Design the mount for a small peristaltic pump in the column of a misting tower; we build 300 a year.

The datum is the rotor's axis, which runs front to back. The pump has a 54 × 54 × 3 mm flange with four M3 holes at ±22 mm across and ±21 mm up and down. Its gearmotor, 37 mm in diameter, reaches 54 mm forward of the flange's seat, plus 3 mm of terminals. The tube cassette stands 24 mm behind the flange and must face the service hatch.

Four rubber buffers, 15 mm in diameter and 15 mm high, stand on 1.2 mm collars on the column's front wall at ±20 mm across and ±44 mm up and down. Each ends in an M4 stud 10 mm long. From the wall to the rear lips is 97.6 mm, and the room across is 76 mm. The pump weighs 255 g and its torque peaks at 0.9 N m. Occasional drips of weak acid are possible.

The motor is longer than the buffers are high, so the pump's seat must stand well off the wall. A top hat 47 mm high does that with the motor hanging inside it. Wall to seat is then 1.2 + 15 + 47 = 63.2 mm, which leaves 6 mm beyond the terminals. Flange and cassette add 27 mm and stay about 7 mm inside the rear lips.

At 0.9 N m, four buffers 48 mm from the axis each take under 5 N, so 1.5 mm sheet is enough. The hat is 60 mm wide with open sides, which let the motor's wires out. Its crown is 64 mm tall and its feet reach 22 mm beyond, so the buffers bear on flat metal clear of the bends.

The crown has a 37.5 mm hole for the motor and four 4.2 mm holes for pressed-in M3 nuts, so the pump is screwed on from the hatch side. The feet have 4.8 mm holes. Galvanised DX51D, laser cut and folded, stands the odd drip.

The part in build123d (millimetres):

```python
"""Pump bracket. The rotor's axis is z, which points rearward from the pump's seat at z = 0; x runs across and y down."""

from build123d import *

CLEAR = {3: 3.4, 4: 4.8, 6: 6.6, 8: 9, 10: 11, 12: 12.5}
CLINCH_HOLE = {3: 4.2, 4: 5.4}
THICK = 1.5
BEND_R = 1.5
HAT, HAT_FOOT, HAT_STUDS = (60, 64, 47), 22, (40, 88)
MOTOR_D = 37
PUMP_SCREWS = (44, 42)


def grid(dx, dy, nx=2, ny=2, centre=(0, 0)):
    return [(centre[0] + (i - (nx - 1) / 2) * dx, centre[1] + (j - (ny - 1) / 2) * dy) for i in range(nx) for j in range(ny)]


def folded(points, thickness, plane):
    """The section of bent sheet about its middle line."""
    with BuildSketch(plane) as section:
        with BuildLine():
            FilletPolyline(*points, radius=BEND_R + thickness / 2)
        trace(line_width=thickness)
    return section.sketch


def hat_section(width, height, foot):
    """A top hat whose crown's outer face is z = 0."""
    y, top, sole = (width - THICK) / 2, -THICK / 2, THICK / 2 - height
    return folded([(-width / 2 - foot, sole), (-y, sole), (-y, top), (y, top), (y, sole), (width / 2 + foot, sole)], THICK, Plane.YZ)


with BuildPart() as bracket:
    extrude(hat_section(HAT[1], HAT[2], HAT_FOOT), HAT[0] / 2, both=True)
    Hole(MOTOR_D / 2 + 0.25)
    with Locations(*grid(*PUMP_SCREWS)):
        Hole(CLINCH_HOLE[3] / 2, depth=THICK)
    with Locations(*grid(*HAT_STUDS)):
        Hole(CLEAR[4] / 2)

result = bracket.part
```
